Each cutting head of a stone router has a tall base that rises well above the saddle it is bolted to. Two of these parts brace it from behind, down to a level shelf.

Datum: the corner where the shelf's top meets the base's back, at 90°; x rearward, y up.
- Two M6 screws come up through the shelf at x 60 and 140 and enter 12.
- Two M6 screws come back through the base at y 30 and 85 and enter 15.
- The shelf ends at x 235.
- A 500 N push at the tool and the slide's own weight tip the base with up to 550 N m about the shelf's top. Two braces share it.
- It rides on the moving saddle, so it should be light.
- Yearly need: 240.

A push in either direction puts the brace in tension or compression between two faces at right angles, so a triangular plate is the natural shape. Its foot runs the full 235 of the shelf and its back rises to 120, which puts the upper screw at 85 with metal above it. Half of 550 N m over that 85 is about 3.2 kN, which an M6 can hold.

The thickness comes from the threads in the edges. At 15 there are 4.5 mm on each side of an M6. Threads are 14 deep in the foot and 17 in the back, so no screw bottoms.

I route it from 6061 plate and tap both edges in a jig. The sloping side removes the corner that carries little. Its two ends are left 10 wide, because a sharp point would be easily bent and unpleasant to handle.

CAD program (FreeCAD, mm):

```python
"""Head stay."""

import FreeCAD as App
import Part
from FreeCAD import Vector

FRONT = Vector(0, -1, 0)
LEFT = Vector(-1, 0, 0)
PITCH = {3: 0.5, 4: 0.7, 5: 0.8, 6: 1, 8: 1.25, 10: 1.5, 12: 1.75, 20: 2.5}
CORE = {3: 2.5, 4: 3.3, 5: 4.2, 6: 5, 8: 6.8, 10: 8.5, 20: 17.5}
SHELF_D = 235
STAY_H, STAY_T, STAY_TIP = 120, 15, 10
STAY_FOOT_SCREWS, STAY_BACK_SCREWS = (60, 140), (30, 85)


def drilled(shape, points, out, d, depth):
    return shape.cut([Part.makeCylinder(d / 2, depth, Vector(*p), out * -1) for p in points])


def tapped(shape, points, out, m, depth):
    """A blind thread, with the tap drill three pitches deeper."""
    shape = drilled(shape, points, out, m, depth)
    return drilled(shape, points, out, CORE[m], depth + 3 * PITCH[m])


def outline(points):
    return Part.Face(Part.makePolygon([Vector(x, y, 0) for x, y in points + points[:1]]))


stay = outline([(0, 0), (SHELF_D, 0), (SHELF_D, STAY_TIP), (STAY_TIP, STAY_H), (0, STAY_H)]).extrude(Vector(0, 0, STAY_T))
stay = tapped(stay, [(x, 0, STAY_T / 2) for x in STAY_FOOT_SCREWS], FRONT, 6, 14)
stay = tapped(stay, [(0, y, STAY_T / 2) for y in STAY_BACK_SCREWS], LEFT, 6, 17)

result = stay
Part.show(result)
```
